- Closes the battery bay under a toy quadcopter; a child opens it by thumb, without tools.
- Datum: hinge line y = 0, counting forward; z = 0 on the belly's face, counting up into the bay.
- Bay: 33 mm wide, front wall at y 47.7, with a ledge in it at z 2.3, at least 10 mm wide on the centreline.
- Hinge notches: 1.7 mm deep in each side wall, 2.8 mm wide, axis at z 1.4. A separate plate closes them later.
- A cross wall at y 42.7 to 43.6 ends at z 1.0; the door shuts against it. Ahead of it the bay is free up to z 11.8, within 5.9 mm of the centreline.
- Cell: 43 × 25 mm, 13 g, underside at z 3.8, pressed up by a 4 mm foam pad on the door.
- Swing: 120°. There the panel's outer face lies on a bevel of the separate plate, 3.4 to 5.7 mm from the hinge line.
- Falls from 1.5 m; 100,000 a year.

Hinge, panel and latch are one ABS moulding, so there is no spring or pin to fit.

The panel is 32.5 mm wide and 1 mm thick. That leaves 2.8 mm under the cell, which squeezes the 4 mm pad by 1.2 mm. Ribs along both edges stiffen it, and it thickens to 1.8 mm at the hinge. The hinge pins are 2.6 mm across.

The latch stands in the free space ahead of the cross wall. It is a hairpin 10 mm wide and 0.9 mm thick, folded so that a long spring fits into a short bay. Its barb catches the ledge by about 0.64 mm. A tab 2.4 mm below the belly takes the thumb, and the panel's edge leans away to make room. The hairpin's legs are meant to meet before the plastic yields.

The panel is cut away under the barb, so the mould reaches it without a slide. Thumb force, which I put at about 6 N, and holding in a fall are to be tested.

The model, in CadQuery:

```python
"""Battery door, in the craft's coordinates: the hinge line is at y = 22 and forward is -y; the belly's face is at z = -20.6 and up is +z."""

import math
import cadquery as cq

PLAY = 0.1
SLIP = 0.2
BELLY_Z = -20.6
BAY_W = 33
BAY_FRONT = -25.7
BAY_REAR = 24.5
CELL_ROOM = (26, 45)
STOP_Y = BAY_REAR - SLIP - CELL_ROOM[1]
HINGE_Y = 22
KNUCKLE_R = 1.4
HINGE_PIN_D = 2.6
HINGE_PIN_L = 1.7
DOOR_T, DOOR_ROOT_T, DOOR_TAPER, DOOR_RIB_H = 1, 1.8, (13, 19), 1.6
HINGE_Z, DOOR_TOP, DOOR_FLOOR = BELLY_Z + KNUCKLE_R, BELLY_Z + DOOR_ROOT_T, BELLY_Z + DOOR_T
LATCH_W, LATCH_T, LATCH_Y, LATCH_R, LATCH_TOP, LATCH_TAB, LEDGE_Z, BARB = 10, 0.9, -23.7, 1.7, BELLY_Z + 8.6, 2.4, BELLY_Z + 2.3, 0.9
BARB_Z = LEDGE_Z + SLIP
LATCH_RELIEF = 20

width, front, inner = BAY_W - 0.5, BAY_FRONT + 0.3, LATCH_R - LATCH_T
bend, leg, thin = LATCH_TOP - LATCH_R, LATCH_Y - LATCH_R, DOOR_FLOOR

# it thickens toward the hinge, where it bears on its stop
door = (
    cq.Workplane("YZ")
    .polyline([(front, BELLY_Z), (HINGE_Y, BELLY_Z), (HINGE_Y, DOOR_TOP), (DOOR_TAPER[1], DOOR_TOP), (DOOR_TAPER[0], thin), (front, thin)])
    .close()
    .extrude(width / 2, both=True)
    .edges("|Z").edges("<Y").fillet(1)
)

relief_w, relief_l = LATCH_W + 2.4, 2 * (LATCH_Y + inner - front)
flare = 2 * DOOR_T * math.tan(math.radians(LATCH_RELIEF))
relief = (
    cq.Workplane("XY", origin=(0, front, BELLY_Z))
    .rect(relief_w + flare, relief_l + flare)
    .workplane(offset=DOOR_T)
    .rect(relief_w, relief_l)
    .loft(ruled=True)
)
door = door.cut(relief)

# ribs along the edges, clear of the cell
ribs = (
    cq.Workplane("XY", origin=(0, (HINGE_Y + STOP_Y + 1) / 2, thin))
    .pushPoints([(-(width - DOOR_T) / 2, 0), ((width - DOOR_T) / 2, 0)])
    .rect(DOOR_T, HINGE_Y - STOP_Y - 1)
    .extrude(DOOR_RIB_H)
)
door = door.union(ribs)

hinge = cq.Workplane("YZ", origin=(0, HINGE_Y, HINGE_Z))
door = door.union(hinge.circle(KNUCKLE_R).extrude(width / 2, both=True))
door = door.union(hinge.circle(HINGE_PIN_D / 2).extrude(width / 2 + HINGE_PIN_L, both=True))

# a hairpin spring with the barb and the thumb tab on its free leg; its legs meet before it yields
lean, tab = 0.12, BELLY_Z - LATCH_TAB
latch = (
    cq.Workplane("YZ")
    .moveTo(LATCH_Y + LATCH_R - lean, bend)
    .lineTo(LATCH_Y + LATCH_R, thin)
    .lineTo(LATCH_Y + inner, thin)
    .lineTo(LATCH_Y + inner - lean, bend)
    .threePointArc((LATCH_Y, LATCH_TOP - LATCH_T - lean), (LATCH_Y - inner + lean, bend))
    .lineTo(LATCH_Y - inner, tab)
    .lineTo(leg + lean / 2, tab)
    .lineTo(leg, BARB_Z)
    .lineTo(leg - BARB, BARB_Z)
    .lineTo(leg - BARB, BARB_Z + 0.4)
    .lineTo(leg + PLAY, BARB_Z + 2.1)
    .lineTo(leg + lean, bend)
    .threePointArc((LATCH_Y, LATCH_TOP - lean), (LATCH_Y + LATCH_R - lean, bend))
    .close()
    .extrude(LATCH_W / 2, both=True)
)

result = door.union(latch)
```
